Planet gear for both stages of a coin hopper's gearbox, three in each stage.

- Meshes with a 12-tooth sun and a fixed 72-tooth ring, both nylon (the slow stage's sun with 30% glass fibre), module 0.6, 20° pressure angle. The sun's profile shift is +0.25, the ring's -0.25. Centre distance 12.6 mm.
- Turns on a fixed-end pin of nylon with 30% glass fibre, 4 mm across and 5.1 mm long. There is at least 5.4 mm between the faces on either side.
- In the slow stage a jam puts 26 N on each mesh and 53 N on the pin. In the fast stage it turns at up to 1,500 rpm on its pin.
- The three planets of a stage sit 120° apart and must not touch.
- Closed but unsealed housing, 0 to 50 °C, motor reverses at jams.
- 300,000 a year, so one part for both stages.

The centre distance fixes the teeth: 12.6 = 0.3 × (12 + 30), so 30 teeth. A shift of -0.25 cancels the sun's and keeps that distance standard. The teeth are 0.05 mm thin, for backlash.

Acetal runs well against plain nylon. The glass fibre in the pins and in the slow stage's sun wears it faster, so both need grease, and the bores in the fast stage a life test. The shift and the backlash leave the tooth 0.97 mm thick at its foot, which lowers its form factor from the usual 0.35 to about 0.25. With a 5 mm face, 26 N gives 26 / (5 × 0.6 × 0.25) = about 35 MPa at the tooth's root, and only at a jam. Acetal yields at about 45 MPa even at 50 °C.

A solid wheel would shrink unevenly and spoil the teeth. A ring-shaped recess, 1.6 mm deep in each face, leaves a 1.8 mm web, a 1.8 mm rim under the teeth and a 1.6 mm hub wall. Both faces are alike, so the gear fits either way up.

The bore is 4.2 mm, which gives 0.2 mm of play. Over its tips the gear is 18.9 mm, and neighbours stand 21.8 mm apart, so 2.9 mm stays free.

The part in FreeCAD (millimetres):

```python
"""Planet."""

from math import acos, cos, degrees, pi, radians, sin, tan

import FreeCAD as App
import Part
from FreeCAD import Vector

PLAY = 0.2
MODULE = 0.6
PLANET = 30
SHIFT = 0.25
BACKLASH = 0.1
FACE = 5
PLANET_PIN = 4


def polar(r, angle):
    return Vector(r * cos(radians(angle)), r * sin(radians(angle)), 0)


def gear(teeth, shift, thinner=BACKLASH / 2, above=1, below=1.25):
    """Involute outline, 20 degrees, with round roots and a tooth on +x."""
    pitch_r, pressure = MODULE * teeth / 2, radians(20)
    base, tip, root = pitch_r * cos(pressure), pitch_r + MODULE * (above + shift), pitch_r - MODULE * (below - shift)
    involute = lambda a: tan(a) - a
    half = lambda r: degrees((pi / 2 + 2 * shift * tan(pressure) - thinner / MODULE) / teeth + involute(pressure) - involute(acos(min(base / r, 1))))
    foot = root + 0.3 * MODULE
    middle = (max(base, foot) + tip) / 2
    outline = []
    for a in (360 * k / teeth for k in range(teeth)):
        outline += [
            Part.Arc(polar(foot, a - half(foot)), polar(middle, a - half(middle)), polar(tip, a - half(tip))).toShape(),
            Part.LineSegment(polar(tip, a - half(tip)), polar(tip, a + half(tip))).toShape(),
            Part.Arc(polar(tip, a + half(tip)), polar(middle, a + half(middle)), polar(foot, a + half(foot))).toShape(),
            Part.Arc(polar(foot, a + half(foot)), polar(root, a + 180 / teeth), polar(foot, a + 360 / teeth - half(foot))).toShape(),
        ]
    return Part.Wire(outline)


planet = Part.Face(gear(PLANET, -SHIFT)).extrude(Vector(0, 0, FACE))
planet.translate(Vector(0, 0, -FACE))
for z in (-1.6, -FACE):
    recess = Part.makeCylinder(6.3, 1.6, Vector(0, 0, z)).cut(Part.makeCylinder(3.7, 1.6, Vector(0, 0, z)))
    planet = planet.cut(recess)
planet = planet.cut(Part.makeCylinder((PLANET_PIN + PLAY) / 2, FACE, Vector(0, 0, -FACE)))

result = planet
Part.show(result)
```
